- One IEC 60320 C19 outlet, earth uppermost, for the front of a vertical rack power strip. Positions are from its centre and front face.
- Plug: shroud up to 34 x 26; nose 28 x 20. Blades 6 wide and 2 thick, line and neutral 13 apart, earth 8 higher.
- Three bare vertical rails, 2.5 thick, at 0 and ±7, 26 deep. Their contacts grip the blades' flat sides, are 5.4 high and 7.8 wide, and must stop 16.3 deep when pulled forward. Their leaves, 5 wide, are centred on the rails; a web on one side reaches 5.3 from the rail, outward for line and neutral, toward line for earth.
- Housing: opening 44, lips 1.5 thick, grooves 2.4 deep behind them, out to ±29.5.
- Seams at ±21. Every module has a lip 5 long behind the one below, with 2.8 holes at ±14, 2 below the seam, over 2.4 pins on that one.
- A rear cover hooks into each side at mid-height, 12.5 deep, with a hook 8 wide.
- 60 N plug pull; 16 A at 230 V.
- Quantity: 120,000 a year.

The blades stand 13 mm apart but the rails 14. The contacts grip the blades' flat sides, so the half millimetre a side only shifts them along the blade's width. I keep the contacts' leaves centred on the rails and put the slots, 6.6 x 2.4 mm, at ±6.5.

The groove is 34.6 x 26.6 mm at the mouth and 20 mm deep. With 0.6 degrees of draft its floor is 34.2 x 26.2 mm, enough for the largest shroud. Behind the nose, walls divide the core into five pockets, 5.8 mm high, of which three hold the 5.4 mm contacts. In each of these, a rib ending 16.3 mm deep stops the contact when the plug is pulled.

PC V0 suits a piece that holds live metal. It is moulded with two slides, one for each hook's seat. The pull of 60 N passes through 1.8 mm tongues to the housing's lips, and the lip and pins lap both seams.

The part in FreeCAD (millimetres):

```python
"""C19 outlet."""

import math

import FreeCAD as App
import Part
from FreeCAD import Vector

OPENING = 44
SKIN = 1.5
TRACK = 2.4
CAP_DRAFT = 1
UNIT = 42
SEAM, SIDE_PLAY, TRACK_PLAY, END_PLAY = 0.4, 0.4, 0.3, 0.3
FACE, WALL, DRAFT, ROOT_R = SKIN + TRACK_PLAY, 1.8, 0.6, 0.5
TONGUE_X, TONGUE_T, WEB = 27, TRACK - 2 * TRACK_PLAY, 1.8  # tongues in the housing's grooves
LAP = 5  # each module's lip lies behind the face of the one below
KEY_D, KEY_HOLE, KEY_AT, KEY_PITCH = 2.4, 2.8, 2, 28  # two pins of that one stand in the lip
NOSE_L, FLOOR, LEAD_IN = 20, 1.6, 0.6
BACK = NOSE_L + FLOOR
C13_POLES = 14
C19_NOSE, C19_GROOVE, C19_RADII = (28, 20), (34.6, 26.6), (3, 5)
C19_POLES, C19_EARTH, C19_SLOT = 13, 8, (6.6, 2.4)
RIB, POCKET, C19_POCKETS_W, C19_EARTH_POCKET = 1.2, 5.8, 25, 11  # contact pockets
LEDGE = 3.5
C19_LEDGE_L = 3
RAIL_PITCH = C13_POLES / 2
CHANNEL_Z = (16.3, 20.3)
HOOK_W = 8
BARB = 0.7
BARB_L = 2.5
CATCH_Z = 12.5
SEAT_PLAY = 0.15
CATCH_PLAY = 0.25
SEAT = (BARB_L + 2 * CATCH_PLAY, HOOK_W + 1)


def rectangle(width, height, z):
    x, y = width / 2, height / 2
    return Part.makePolygon([
        Vector(x, y, z), Vector(-x, y, z), Vector(-x, -y, z), Vector(x, -y, z), Vector(x, y, z)
    ])


def rounded(width, height, radius, z):
    x, y = width / 2 - radius, height / 2 - radius
    up = Vector(0, 0, 1)
    return Part.Wire([
        Part.makeCircle(radius, Vector(x, y, z), up, 0, 90),
        Part.makeLine(Vector(x, y + radius, z), Vector(-x, y + radius, z)),
        Part.makeCircle(radius, Vector(-x, y, z), up, 90, 180),
        Part.makeLine(Vector(-x - radius, y, z), Vector(-x - radius, -y, z)),
        Part.makeCircle(radius, Vector(-x, -y, z), up, 180, 270),
        Part.makeLine(Vector(-x, -y - radius, z), Vector(x, -y - radius, z)),
        Part.makeCircle(radius, Vector(x, -y, z), up, 270, 360),
        Part.makeLine(Vector(x + radius, -y, z), Vector(x + radius, y, z)),
    ])


def drafted_block(width, height, z, end_z, draft):
    """A rectangular block that narrows from z to end_z."""
    inset = abs(end_z - z) * math.tan(math.radians(draft))
    end = rectangle(width - 2 * inset, height - 2 * inset, end_z)
    return Part.makeLoft([rectangle(width, height, z), end], True, True)


def drafted_rounded(width, height, radius, z, end_z):
    """A block with rounded corners that narrows from z to end_z."""
    inset = abs(end_z - z) * math.tan(math.radians(DRAFT))
    end = rounded(width - 2 * inset, height - 2 * inset, radius - inset, end_z)
    return Part.makeLoft([rounded(width, height, radius, z), end], True, True)


def keys(y):
    return [(side * KEY_PITCH / 2, y - KEY_AT) for side in (-1, 1)]


def face_plate(length):
    """The face, and behind it two tongues and a lip, shifted down so that each seam is lapped from side to side."""
    half, end = OPENING / 2 - SIDE_PLAY, length / 2
    plate = Part.makeBox(2 * half, length, FACE, Vector(-half, -end, 0))
    plate = plate.makeChamfer(SEAM, [e for e in plate.Edges if e.BoundBox.ZMax < 0.001])
    tongues = Part.makeBox(
        2 * TONGUE_X, length - END_PLAY, TONGUE_T, Vector(-TONGUE_X, -end - LAP, FACE)
    )
    tongues = tongues.cut(
        Part.makeBox(2 * (half - WEB), length, TONGUE_T, Vector(WEB - half, WEB - end, FACE))
    )
    for x, y in keys(-end):
        tongues = tongues.cut(Part.makeCylinder(KEY_HOLE / 2, TONGUE_T, Vector(x, y, FACE)))

    def at_tongue_end(edge):
        box = edge.BoundBox
        along_x = box.YLength < 0.001 and box.ZLength < 0.001
        return along_x and max(-box.XMin, box.XMax) > half + WEB

    plate = plate.fuse(tongues).removeSplitter()
    return plate.makeChamfer(LEAD_IN, [e for e in plate.Edges if at_tongue_end(e)])


def keyed_plate(length):
    tip_r = KEY_D / 2 - TONGUE_T * math.tan(math.radians(CAP_DRAFT))
    pegs = [
        Part.makeCone(KEY_D / 2, tip_r, TONGUE_T, Vector(x, y, FACE)) for x, y in keys(length / 2)
    ]
    return face_plate(length).multiFuse(pegs).removeSplitter()


def pins(poles, earth):
    """Line, neutral and earth about an outlet's middle."""
    return [(-poles / 2, -earth / 2), (poles / 2, -earth / 2), (0, earth / 2)]


# the cup and the nose
cup = drafted_rounded(
    C19_GROOVE[0] + 2 * WALL, C19_GROOVE[1] + 2 * WALL, C19_RADII[1] + WALL, 0, BACK
)
groove = drafted_rounded(*C19_GROOVE, C19_RADII[1], 0, NOSE_L)
nose = drafted_rounded(*C19_NOSE, C19_RADII[0], NOSE_L, 0)
module = keyed_plate(UNIT).fuse(cup).removeSplitter().cut(groove).fuse(nose).removeSplitter()
roots = [e for e in module.Edges if all(abs(v.Z - NOSE_L) < 0.001 for v in e.Vertexes)]
module = module.makeFillet(ROOT_R, roots)

# contact pockets: two beside the earth's, and one each for line and neutral
side_w = (C19_POCKETS_W - C19_EARTH_POCKET) / 2 - RIB
pole_w = (C19_POCKETS_W - RIB) / 2
side_x, pole_x = (C19_POCKETS_W - side_w) / 2, (C19_POCKETS_W - pole_w) / 2
for x, y, width in (
    (-side_x, C19_EARTH / 2, side_w),
    (0, C19_EARTH / 2, C19_EARTH_POCKET),
    (side_x, C19_EARTH / 2, side_w),
    (-pole_x, -C19_EARTH / 2, pole_w),
    (pole_x, -C19_EARTH / 2, pole_w),
):
    pocket = drafted_rounded(width, POCKET, 0.8, BACK, FACE)
    module = module.cut(pocket.translated(Vector(x, y, 0)))

# a rib in each contact's pocket, whose end takes the plug's pull on the contact
spread = 2 * (BACK - FACE) * math.tan(math.radians(DRAFT))  # the ribs widen toward the face
ledge_x = LEDGE + C19_LEDGE_L / 2
ledge = drafted_block(C19_LEDGE_L + spread, RIB + spread, FACE, CHANNEL_Z[0], DRAFT)
ledges = [
    ledge.translated(Vector(x, y, 0))
    for x, y in (
        (-RAIL_PITCH - ledge_x, -C19_EARTH / 2),
        (RAIL_PITCH + ledge_x, -C19_EARTH / 2),
        (-ledge_x, C19_EARTH / 2),
    )
]
module = module.multiFuse(ledges).removeSplitter()

# blade slots
slot = Part.makeBox(*C19_SLOT, FACE, Vector(-C19_SLOT[0] / 2, -C19_SLOT[1] / 2, 0))
lead_in = drafted_block(C19_SLOT[0] + 2 * LEAD_IN, C19_SLOT[1] + 2 * LEAD_IN, 0, LEAD_IN, 45)
for x, y in pins(C19_POLES, C19_EARTH):
    at = Vector(x, y, 0)
    module = module.cut(slot.translated(at)).cut(lead_in.translated(at))

# seats for the hooks in the cup's sides
seat_x = C19_GROOVE[0] / 2 + WALL - BARB - SEAT_PLAY
for side in (-1, 1):
    corner = Vector(
        side * (seat_x + WALL / 2) - WALL / 2, -SEAT[1] / 2, CATCH_Z - BARB_L / 2 - SEAT[0] / 2
    )
    module = module.cut(Part.makeBox(WALL, SEAT[1], SEAT[0], corner))

result = module.removeSplitter()
Part.show(result)
```
